We need the plate that closes the back of a robot's base and carries everything that plugs in. Positions are x, y from its centre.

- The base has a flat rim round a 360 × 164 opening, with M6 threads at x ±65 and ±195, y ±90.
- Power socket at (125, 0): needs an opening of 82 × 120, M6 screws at ±35, ±74 from its middle.
- Signal socket at (−125, 0): needs an opening of 35 × 86, M4 screws at ±16, ±51.5.
- Air union at (−14, 66) and cable gland at (−14, −52), both M16 × 1.5.
- Circuit board on spacers: M3 at x −69 and 41, y −33 and 37.
- Its cover: M4 at (−87.5, −10) and (59.5, −10).

The sockets weigh 1.4 kg together. Cables are clamped elsewhere. Expect coolant splash, and 150 a year.

This is a flat piece with many holes, so it is laser cut from S235 sheet, tapped and powder coated, with its threads plugged to keep the powder out. No tooling is needed for 150 a year.

The outline is 420 × 200 with 10 mm corners. It overlaps the opening by 30 mm at the ends and 18 along the sides, which gives the eight screws a rim to pull against.

All the fittings screw into the plate itself, so nobody has to hold nuts behind it among the cables. That sets the thickness. At 4 mm, an M6 thread has four turns, M4 nearly six and M3 eight. The M16 × 1.5 fittings get under three turns, which is enough for a union and a gland that carry no cable pull.

The two sockets drop into rectangular cut-outs with 3 mm corners. The eight holes to the base are 6.6, clear for M6.

The power socket carries 380 V, and a plate that is coated all over has no sure earth. Before coating, a spot of 14 mm is therefore masked on the outer face round each of the two corner holes at x 195, so that the screw heads sit on bare steel and tie the plate to the earthed base. The heads are 10 mm wide and leave a bare ring that coolant would rust, so heads and rings are painted over once the screws are tight.

Screwed down dry, the plate would let coolant creep in along the rim, and the live backs of the sockets lie behind that joint. So a 4 mm bead of oil-resistant elastic sealant goes all round the rim, between the opening and the screws, before the plate is screwed down. At the four middle screws it has only 4.7 mm and will squeeze into their holes, so these can't be the ones that earth the plate.

CAD program (CadQuery, mm):

```python
"""Connector plate."""

import cadquery as cq

CLEARANCE = {6: 6.6}

PANEL = (420, 200, 4)
PANEL_SCREWS = [(x, y) for x in (-195, -65, 65, 195) for y in (-90, 90)]
QUARTERS = [(1, 1), (-1, 1), (-1, -1), (1, -1)]


def corners(at, x, y):
    return [(at[0] + i * x, at[1] + k * y) for i, k in QUARTERS]


# heavy-duty connector Han 48B modular, coded, bulkhead housing, 690 V: 9 contacts of 70 A, 9 of 40 A, 12 of 16 A and earth
POWER_INLET_AT = (125, 0)
POWER_CUT_OUT = (82, 120)
POWER_SCREWS = corners(POWER_INLET_AT, 35, 74)

# heavy-duty connector Han 16B with 72 DD insert, bulkhead housing, 250 V: 72 contacts of 10 A
SIGNAL_INLET_AT = (-125, 0)
SIGNAL_CUT_OUT = (35, 86)
SIGNAL_SCREWS = corners(SIGNAL_INLET_AT, 16, 51.5)

FITTING_THREAD = (16, 1.5)
AIR_INLET_AT = (-14, 66)
BATTERY_COVER_AT = (-14, -10)
BATTERY_COVER = (134, 116, 44)
BATTERY_EAR = (13, 20, 5)
BATTERY_SCREWS = [(BATTERY_COVER_AT[0] + i * (BATTERY_COVER[0] + BATTERY_EAR[0]) / 2, BATTERY_COVER_AT[1]) for i in (1, -1)]
BOARD_AT = (BATTERY_COVER_AT[0], BATTERY_COVER_AT[1] + 12)
BOARD_SCREWS = corners(BOARD_AT, 55, 35)
GLAND_AT = (BATTERY_COVER_AT[0], BATTERY_COVER_AT[1] - 42)
PANEL_TAPS = [
    (6, POWER_SCREWS),
    (4, SIGNAL_SCREWS + BATTERY_SCREWS),
    (3, BOARD_SCREWS),
    (FITTING_THREAD[0], [AIR_INLET_AT, GLAND_AT]),
]


def rounded_plate(at, size, radius):
    return (
        cq.Workplane("XY")
        .center(*at)
        .rect(*size)
        .extrude(PANEL[2])
        .edges("|Z")
        .fillet(radius)
    )


# Powder coated with its threads plugged. The outer face stays bare for 14 mm round the two corner holes at x 195, whose screws earth the plate;
# their heads and the bare rings are painted over once tight. The plate goes onto a 4 mm bead of sealant, between the base's opening and the screws.
plate = (
    rounded_plate((0, 0), PANEL[:2], 10)
    .cut(rounded_plate(POWER_INLET_AT, POWER_CUT_OUT, 3))
    .cut(rounded_plate(SIGNAL_INLET_AT, SIGNAL_CUT_OUT, 3))
)

for diameter, places in [(CLEARANCE[6], PANEL_SCREWS), *PANEL_TAPS]:
    plate = (
        plate.faces(">Z")
        .workplane(origin=(0, 0, PANEL[2]))
        .pushPoints(places)
        .hole(diameter)
    )

result = plate
```
